The arm of a demolition robot hangs on a tower made of two upright plates. This is one of them. Between them the pair hold the arm's shoulder pivot in front and the base pin of the cylinder that lifts it at the rear.

Datum: the slew axis at floor level; first figure forward, second up, in mm.

- Deck: upper side at 778, available from −600 to 780
- Shoulder hub, 140 across, at (660, 895)
- Cylinder pin's boss, 130 across, at (−455, 1,020)
- The plates' inner faces are 190 apart; a barrel of 175 lies between them
- A cross plate 20 thick joins them at −300, up to 135 above the deck
- The cylinder pushes with up to 442 kN and pulls with up to 346 kN, shared by two plates
- Outdoors, with dust and rubble
- 80 a year

Each plate takes half the cylinder's push, 221 kN, at its rear hole, and the shoulder pushes back at the other end. One flat plate that holds both seats keeps most of that force within the tower.

It is cut from 25 mm S355. Around the rear boss the rim has a radius of 90 mm, which leaves 24.8 mm beside a 130.4 mm hole. The push pulls on that rim with 221,000 / (2 × 24.8 × 25) = 178 MPa, half the yield strength. The boss bears on the plate with 68 MPa. Round the shoulder the radius is 110 mm, for a rim of nearly 40 mm.

Both holes are 0.4 mm over their bosses, so these slip in and are welded. The foot is straight and 1,310 mm long, and is welded to the deck, which stiffens the plate where its upper edge dips to 925 between the pins. Radii of 120 and 200 mm ease those corners.

The part in CadQuery (millimetres):

```python
"""Tower cheek. In (forward, up): the shoulder's hub at the front, the first cylinder's pin at the rear."""

import math
import cadquery as cq

SLIP = 0.4
BOSS_D = {50: 85, 60: 110, 70: 130}
DECK_Z = 748
DECK_T = 30
DECK_TOP = DECK_Z + DECK_T
TOWER_T = 25
TOWER_TUBE_D = 140
SHOULDER = (660, 895)
RAM_1_BASE = (-455, 1020)


def tangent(point, centre, radius, side):
    """Where a line from the point touches the circle; side: 1 is anticlockwise of the point, -1 clockwise."""
    dx, dy = point[0] - centre[0], point[1] - centre[1]
    angle = math.atan2(dy, dx) + side * math.acos(radius / math.hypot(dx, dy))
    return (centre[0] + radius * math.cos(angle), centre[1] + radius * math.sin(angle))


SEAT = {d: size + SLIP for d, size in BOSS_D.items()}  # the hole that a plate has for a boss or hub

rear = (RAM_1_BASE[0] - 90, DECK_TOP)
front = (SHOULDER[0] + 105, DECK_TOP)
waist_front = (450, 925)
waist_rear = (-120, 925)

result = (
    cq.Workplane("XY")
    .moveTo(*rear)
    .lineTo(*front)
    .lineTo(*tangent(front, SHOULDER, 110, 1))
    .tangentArcPoint(tangent(waist_front, SHOULDER, 110, -1), relative=False)
    .lineTo(*waist_front)
    .lineTo(*waist_rear)
    .lineTo(*tangent(waist_rear, RAM_1_BASE, 90, 1))
    .tangentArcPoint((RAM_1_BASE[0] - 90, RAM_1_BASE[1]), relative=False)
    .close()
    .moveTo(*SHOULDER)
    .circle((TOWER_TUBE_D + SLIP) / 2)
    .moveTo(*RAM_1_BASE)
    .circle(SEAT[70] / 2)
    .extrude(TOWER_T)
    .edges(cq.selectors.NearestToPointSelector((*waist_front, TOWER_T / 2)))
    .fillet(120)
    .edges(cq.selectors.NearestToPointSelector((*waist_rear, TOWER_T / 2)))
    .fillet(200)
)
```
